Water for the spray nozzles of a cleaning robot branches in a plastic tee that stands ahead of a sloping beam. This part carries the tee.

- Beam: 25 mm square aluminium tube with 3 mm walls. Its rear face looks backward and 40° upward. Datum: the middle of that face. M3 threads can be put on its centre line.
- Tee: its run lies level and parallel to the beam, 51 mm ahead of the datum and 24 mm above it. Its flat back is 10 mm behind that axis.
- The tee has two M4 holes, 14 mm above its axis and 14 mm to either side of its middle.
- Another bracket lies on the beam's upper face, 2 mm thick; keep clear of it.
- Load: 34 N up or down at the tee's axis, from 3 bar in a 12 mm tube.
- Always wet. 600 a year.

The holding faces are a sloping one behind and an upright one ahead, with the beam's top edge in between. A strip with two bends, 50° and 90°, goes from one to the other and over that edge. It is cut by laser from 2 mm 304, which needs no coat in constant water.

The level middle part runs 16 mm above the datum. The beam's top edge is at 9.6 mm, so the other bracket fits underneath.

The strip is 40 mm wide, so that the M4 holes, 28 mm apart, keep metal outside them. The two M3 screws sit 20 mm apart on the beam.

The worst section is at those screws: 34 N × 51 mm = 1,730 N mm on 33.2 × 2 mm gives 78 MPa. Stainless sheet yields above 200. Every bend has a 2 mm inside radius, so one set of tools does both.

The model, in build123d:

```python
"""Tee bracket. x runs along the beam from the tee's middle; y and z are the robot's, -y ahead and z up. The brief's datum lies at y = -436.9, z = 128.0."""

from math import cos, radians, sin
from build123d import *

LR = (1, -1)
CLEAR = {3: 3.4, 4: 4.5, 5: 5.5, 6: 6.6, 8: 9, 12: 12.5}
BRUSH_Y = -512
BRUSH_D = 130
SLOPE = 40
BRUSH_Z = BRUSH_D / 2
BEAM = 25
BEAM_FRONT = 73
BEAM_BACK = BEAM_FRONT + BEAM
FITTING_D = 20
TEE_Y = -488
TEE_Z = 152
TEE_HOLE = 14
BRACKET_W, BRACKET_T, BRACKET_SCREW_HALF = 40, 2, 10
Y = Vector(0, 1, 0)
Z = Vector(0, 0, 1)
U = Vector(0, cos(radians(SLOPE)), sin(radians(SLOPE)))


def polar(r, angle, centre=(0, 0)):
    return centre[0] + r * cos(radians(angle)), centre[1] + r * sin(radians(angle))


def head_yz(u, n):
    """The point (y, z) that lies u up the beam's slope from (BRUSH_Y, BRUSH_Z), and n square to it, upward and ahead."""
    return polar(n, SLOPE + 90, polar(u, SLOPE, (BRUSH_Y, BRUSH_Z)))


def head(x, u, n=0):
    return Vector(x, *head_yz(u, n))


def at(point, up, along=None):
    """A place whose z points up that way."""
    return Location(Plane(Vector(point), x_dir=along, z_dir=up))


def bent_section(line, t, r):
    """Sheet of thickness t on the left of a line of corners, bent to the inside radius r."""
    points = [Vector(p) for p in line]
    lefts = [Z.cross((b - a).normalized()) for a, b in zip(points, points[1:])]
    pairs = list(zip([lefts[0], *lefts], [*lefts, lefts[-1]]))
    other = [p + (a + b) * (t / (1 + a.dot(b))) for p, (a, b) in zip(points, pairs)]
    with BuildSketch() as section:
        Polygon(*points, *other[::-1], align=None)
        for p, q, (a, b) in list(zip(points, other, pairs))[1:-1]:
            for corner, radius in zip((q, p) if a.cross(b).Z > 0 else (p, q), (r, r + t)):
                fillet(section.vertices().sort_by_distance(corner)[0], radius)
    return section.sketch


knee, back = head_yz(BEAM_BACK, 21), TEE_Y + FITTING_D / 2
with BuildPart() as bracket:
    line = [(back, TEE_Z + TEE_HOLE + 7), (back, knee[1]), knee, head_yz(BEAM_BACK, -8)]
    extrude(Plane.YZ * bent_section(line, BRACKET_T, BRACKET_T), BRACKET_W / 2, both=True)
    with Locations([at(head(k * BRACKET_SCREW_HALF, BEAM_BACK), U) for k in LR]):
        Hole(CLEAR[3] / 2, 2 * BRACKET_T)
    with Locations([at((k * TEE_HOLE, back, TEE_Z + TEE_HOLE), Y) for k in LR]):
        Hole(CLEAR[4] / 2, 2 * BRACKET_T)

result = bracket.part
```
